- The floor of a robot vacuum's dirt bin. It swings down to empty it, and the owner should see the dirt through it.
- Datum: middle of the hinge axis; x sideways, y back, z up.
- Bin mouth, at z 6.5: front edge y 4; sides through (±90, 4), (±93.5, 36.5) and (±108, 50.5); then an arc of 165 mm radius about y −73.5. A catch housing 60 mm wide cuts in from y 76.5.
- A 3 mm foam seal of 4 kPa fills a 2 mm gap round the mouth.
- Hinge: two lugs, 11 mm wide, at x ±45, with 20 mm long, 2 mm pins.
- Catch: a toe at x 17.5, its top at z 4.5, its edge at y 78.2.
- Stay above z −4.5, the robot's underside.
- Holds 0.2 kg of dirt; may be dropped.
- 60,000 a year.

The door must be clear, tough and flat enough to seal. Moulded PC, tinted, gives all three.

It is a shallow tray that follows the mouth's outline, about 216 mm wide and 84 mm deep, with walls of 2 to 2.4 mm. Its underside curves up toward the rim with the robot's belly. The rim ends at z 4.5, which squeezes the foam from 3 to 2 mm. Over some 540 mm of rim, about 2 mm wide, that is 540 × 2 × 0.004 = 4 N for the catch and hinges to hold, plus 2 N of dirt.

A bar along the front edge carries four knuckles, one on each side of each lug. Their 1.98 mm holes grip the pins, so the pins turn in the lugs and cannot wander out.

At the back a 5 mm wide hook reaches 1 mm over the catch's toe. It is flat below, so a load cannot push the toe out, and sloped above, so the door clicks shut.

CAD program (build123d, mm):

```python
"""Bin door, drawn where it sits in the robot: the brief's datum, the middle of the hinge axis, lies at (0, 73.5, 14.5)."""

import math
from build123d import *

WALL = 2  # shells
DRAFT = 0.6
INSIDE_R = WALL / 2
RIM = 165
BELLY = 10  # ground clearance
BIN_FRONT = 77.5
DOOR_EDGE = [(89, 70), (93.5, 110, 4), (125, 140)]
DOOR_TOP, HINGE_Y, HINGE_Z, HINGE_X, HINGE_W, HINGE_BAR, HINGE_SEAT = 19, 73.5, 14.5, 45, 11, 75, 1.98
NICHE_W = 60
NICHE_Y = 150
HOOK_X = 17.5
HOOK_TIP = 152.7
DOOR_DIMPLES = [(20, 141), (-20, 141)]


def one(outline):
    """An outline that was put together from others, as a single face."""
    return max(outline.faces(), key=lambda face: face.area)


def circle(d, at=(0, 0)):
    return Face(Wire.make_circle(d / 2, Plane(origin=at)))


def circles(d, points):
    return [circle(d, p[:2]) for p in points]


def poly(*points):
    """A closed outline; a third number at a corner is its radius."""
    with BuildSketch(mode=Mode.PRIVATE) as outline:
        with BuildLine():
            corners = [Vector(p[:2]) for p in points]
            ends = []
            for k, p in enumerate(points):
                back, on = (corners[k - 1] - corners[k]).normalized(), (corners[(k + 1) % len(points)] - corners[k]).normalized()
                setback = (p[2] if len(p) > 2 else 0) / math.tan(math.radians(back.get_angle(on)) / 2)
                ends.append((corners[k] + back * setback, corners[k] + on * setback))
                if setback:
                    TangentArc(*ends[-1], tangent=-back)
            for k in range(len(points)):
                if (ends[k][0] - ends[k - 1][1]).length > 1e-6:
                    Line(ends[k - 1][1], ends[k][0])
        make_face()
    face = outline.sketch.face()
    return face if face.normal_at().Z > 0 else -face


def rect(x0, x1, y0, y1, r=0):
    return poly((x0, y0, r), (x1, y0, r), (x1, y1, r), (x0, y1, r))


def centred(w, h, r=0, at=(0, 0)):
    return rect(at[0] - w / 2, at[0] + w / 2, at[1] - h / 2, at[1] + h / 2, r)


def flipped(outline):
    """The same outline on the robot's other side."""
    return outline.rotate(Axis.Y, 180)


def pair(*outlines):
    return [*outlines, *map(flipped, outlines)]


def prism(outline, z0, z1, draft=DRAFT, on=Plane.XY):
    """The outline stands at z0 and is drawn to z1; it narrows on the way by the draft (a negative one widens it)."""
    solids = []
    for face in [f for each in (outline if isinstance(outline, list) else [outline]) for f in each.faces()]:
        solid = Solid.extrude(face.moved(Location((0, 0, z0))), (0, 0, z1 - z0))
        if draft:
            walls = [f for f in solid.faces() if abs(f.normal_at().Z) < 0.5]
            solid = solid.draft(walls, Plane(origin=(0, 0, z0), z_dir=(0, 0, z1 - z0)), draft)
        solids.append(solid.moved(on.location))
    return solids if len(solids) > 1 else solids[0]


def pad(outline, z0, z1, draft=DRAFT, on=Plane.XY):
    add(prism(outline, z0, z1, draft, on))


def pocket(outline, z0, z1, draft=DRAFT, on=Plane.XY):
    add(prism(outline, z0, z1, draft, on), mode=Mode.SUBTRACT)


def holes(d, points, z0, z1, on=Plane.XY):
    pocket(circles(d, points), z0, z1, 0, on)


def spun(*profile, at=(0, 0)):
    """A body of revolution about an upright axis, from its half section (radius, z, corner radius)."""
    return Solid.revolve(poly(*profile).moved(Plane.XZ.location), 360, Axis.Z).moved(Location(at))


def eased(outline, r):
    """The outline with its outward corners rounded."""
    face = Face(outline.outer_wire().offset_2d(-r).offset_2d(r))
    return face if face.normal_at().Z > 0 else -face


def across(outline, x0, x1, draft=0):
    """An outline in y and z, drawn along x."""
    return prism(outline, x0, x1, draft, Plane.YZ)


def behind(y):
    return rect(-190, 190, y, 220)


def niche(more=0):
    return rect(-NICHE_W / 2 - more, NICHE_W / 2 + more, NICHE_Y - more, 200, 11 + more)


def door_zone(more=0):
    edge = [(x + more, y - 0.4 * more, *r) for x, y, *r in DOOR_EDGE]
    return poly(*edge, (edge[-1][0], 200), (-edge[-1][0], 200), *[(-x, *rest) for x, *rest in edge[::-1]])


def chamber_plan(less=0):
    """The door's outline, and with less the outline of its hollow, about that far within."""
    return one((circle(2 * (RIM - max(less, 0.4))) & door_zone(-less) & behind(BIN_FRONT + less)) - niche(less))


def bin_belly(skin=0):
    return spun((0, BELLY + skin), (134 - 0.1 * skin, BELLY + skin, 60 - skin), (RIM + 5, 18.3 + skin), (RIM + 5, 90), (0, 90))


def bin_hollow(outline, mouth):
    """A pocket down to the belly's inner face, with round corners."""
    hollow = prism(eased(outline, INSIDE_R + 0.2), mouth, BELLY) & bin_belly(WALL)
    add(hollow.fillet(INSIDE_R, [edge for edge in hollow.edges() if edge.bounding_box().max.Z < mouth - 1]), mode=Mode.SUBTRACT)


knuckles = [x + side * (HINGE_W / 2 + 2.3) for x in (HINGE_X, -HINGE_X) for side in (1, -1)]
with BuildPart() as door:
    add(prism(chamber_plan(), DOOR_TOP, BELLY - 1) & bin_belly())
    bin_hollow(chamber_plan(2.4), DOOR_TOP + WALL + INSIDE_R)
    bar = rect(-HINGE_BAR, HINGE_BAR, HINGE_Y - 3.5, BIN_FRONT + 1, 1) - pair(centred(HINGE_W + 0.6, 12, 0, (HINGE_X, BIN_FRONT - 6.1)))
    over_bar = rect(HINGE_Y - 5, BIN_FRONT + 0.1, BELLY + 2.2, DOOR_TOP, 0.8)
    add(prism(bar, BELLY + 0.6, BELLY + 2.8, 0) - across(over_bar, -RIM, RIM))
    pad([rect(x - 2, x + 2, HINGE_Y - 3, BIN_FRONT + 1) for x in knuckles], BELLY + 1, HINGE_Z + 3)
    add(across(circle(HINGE_SEAT, (HINGE_Y, HINGE_Z)), -60, 60), mode=Mode.SUBTRACT)
    hook = poly((NICHE_Y - 1, DOOR_TOP - 2), (HOOK_TIP - 1.2, DOOR_TOP - 2), (HOOK_TIP - 1.2, DOOR_TOP), (HOOK_TIP, DOOR_TOP), (HOOK_TIP, DOOR_TOP + 0.5),
                (HOOK_TIP - 1.4, DOOR_TOP + 2.6), (NICHE_Y + 0.4, DOOR_TOP + 2.6), (NICHE_Y + 0.4, DOOR_TOP), (NICHE_Y - 1, DOOR_TOP))
    add(across(hook, HOOK_X - 2.5, HOOK_X + 2.5))  # flat below, and a lead-in above
    holes(3, DOOR_DIMPLES, BELLY, BELLY + 2.4)

result = door.part
```
